Design the release for a drive tray's handle: a push of 8 N at most frees it, and it snaps shut by itself. Sizes are from the axis of two bearing slots in the housing, each 2.4 wide; y is forward, z up.

- The slots' outer ends are closed 13.8 apart. The opening is 11.6 wide, z -1.9 to 13.2, and the part enters from behind. Ahead of y 0.8 the room is 11.7 wide and reaches up to z 17.1.
- A steel web lies 1.2 behind the axis and may serve as a stop.
- Ledges at z -1.8, from 4.2 mm out on each side, carry the part at rest.
- The handle's catch is 7.2 wide. Its latching face slopes from y 5.25, z 1.8 to y 4.5, z 3.4, and pulls forward. It arrives from the front and must lift the part in shutting.
- A return spring, 4 across with 0.4 wire, presses from the web at z 7.3.

Misuse: 40 N. Must be V-0; 300,000 a year.

It rocks on two trunnions, 2.2 mm thick and 13.5 over their ends. The pressed face spans z 3.2 to 12.7, all above the axis, so a straight push turns it.

The hook sits about 5 mm ahead of the axis and laps the catch by 1.2 mm. Turning by 14 degrees lifts it by 5 x sin 14° = 1.2 mm. Its face follows the catch's slope, so the catch's pull passes just above the axis and holds the hook down. The underside is a ramp: a shutting catch lifts it, and one that hasn't hooked is thrown out.

Two arms, about 8.6 mm apart, pass beside the catch and stand on the ledges. The hood's rear end meets the web at 19 degrees.

It is moulded in PC-ABS V0 and cored from behind, with 1.3 mm sides, so that a two-plate mould makes it. A 2.8 mm spigot centres the spring, with ribs round it as a seat.

The part in CadQuery (millimetres):

```python
"""Button, about its trunnions' axis; z is up, but y points backward, against the brief's. PIVOT is that axis in the housing's own measures, as are BEZEL_D, FLOOR_Y and LEDGE_Z."""

from math import cos, radians, sin, tan
import cadquery as cq

DRAFT, INSIDE_R = 0.6, 0.4
BEZEL_D = 10.5
FLOOR_Y = 8.5
LEDGE_Z = 50.4
PIVOT, PRESS = (9.3, 52.2), 19
TRUNNION_D = 2.2
TRUNNION_L = 13.5
BUTTON_W, BUTTON_WALL, BUTTON_EDGE = 11.2, 1.3, 0.5
BUTTON_FACE, BUTTON_BACK, HOOD_Z = [(-9.7, 12.7), (-8.5, 3.2)], -7.7, 10.2
ARM_FOOT = [(y, LEDGE_Z - PIVOT[1] + (PIVOT[0] + y - FLOOR_Y) * tan(radians(DRAFT))) for y in (-5.6, -4.4)]  # it stands on the ledge, well ahead of the trunnions
HOOK = [(-5.35, 2.2), (-4.65, 3.7), (-4.65, 4.3)]  # it laps the catch by 1.2; the lever's pull passes just above the trunnions and keeps it down
SPRING_Y = -5.8
SPRING_Z = 7.3
SPIGOT_D = 2.8


def both_sides(half):
    """An outline from its right half."""
    return [*half, *[(-x, y) for x, y in reversed(half)]]


def turned(point, angle, about=(0, 0)):
    c, s = cos(radians(angle)), sin(radians(angle))
    return about[0] + point[0] * c - point[1] * s, about[1] + point[0] * s + point[1] * c


def button_sides():
    """The room between the button's sides, which are drafted from its trunnions forward."""
    half = [(BUTTON_W / 2 - 0.1, BUTTON_FACE[0][0]), (BUTTON_W / 2, 0), (BUTTON_W / 2, 2)]
    return cq.Workplane("XY").polyline(both_sides(half)).close().extrude(40, both=True)


stop = turned((BEZEL_D - PIVOT[0], HOOD_Z + BUTTON_WALL + 0.3), PRESS)

# Its underside is a ramp, which throws out a catch that has not hooked
hub = [turned((TRUNNION_D / 2, 0), angle) for angle in (-90, (PRESS - 90) / 2, PRESS)]
button = (
    cq.Workplane("YZ")
    .moveTo(*hub[0])
    .threePointArc(hub[1], hub[2])
    .polyline([stop, *BUTTON_FACE, HOOK[0], *ARM_FOOT], includeCurrent=True)
    .close()
    .extrude(BUTTON_W, both=True)
    .edges("|X")
    .sort(lambda e: e.Center().y)[:2]
    .fillet(BUTTON_EDGE)
    .intersect(button_sides())
)

# Cored from behind: there stay two arms beside the catch, the hook, and a hood whose end stops the button on the frame
hook = (
    cq.Workplane("YZ")
    .polyline([*HOOK, (BUTTON_BACK, HOOK[-1][1] + 0.1), (BUTTON_BACK, HOOK[0][1])])
    .close()
    .extrude(BUTTON_W, both=True)
)
core = (
    cq.Workplane("XZ", origin=(0, TRUNNION_D, (HOOD_Z - TRUNNION_D) / 2))
    .sketch()
    .rect(BUTTON_W - 2 * BUTTON_WALL + 0.1, HOOD_Z + TRUNNION_D)
    .vertices()
    .fillet(INSIDE_R)
    .finalize()
    .extrude(TRUNNION_D - BUTTON_BACK, taper=DRAFT)
    .cut(hook)
)
button = button.cut(core)

# Crossed ribs and a spigot for the spring
upright = (
    cq.Workplane("ZX", origin=(0, BUTTON_BACK, (HOOK[-1][1] + HOOD_Z) / 2))
    .rect(HOOD_Z - HOOK[-1][1], 1)
    .extrude(SPRING_Y - BUTTON_BACK)
)
spring_plane = cq.Workplane("ZX", origin=(0, BUTTON_BACK, SPRING_Z))
crossbar = spring_plane.rect(1, BUTTON_W - 1).extrude(SPRING_Y - BUTTON_BACK)
spigot = spring_plane.circle(SPIGOT_D / 2).extrude(SPRING_Y - BUTTON_BACK + 1.2, taper=3)
button = button.union(upright).union(crossbar).union(spigot)

for side in (1, -1):
    trunnion = (
        cq.Workplane("YZ", origin=(side * (TRUNNION_L / 2 - 1), 0, 0))
        .circle(TRUNNION_D / 2)
        .extrude(1, both=True)
    )
    button = button.union(trunnion)

result = button
```
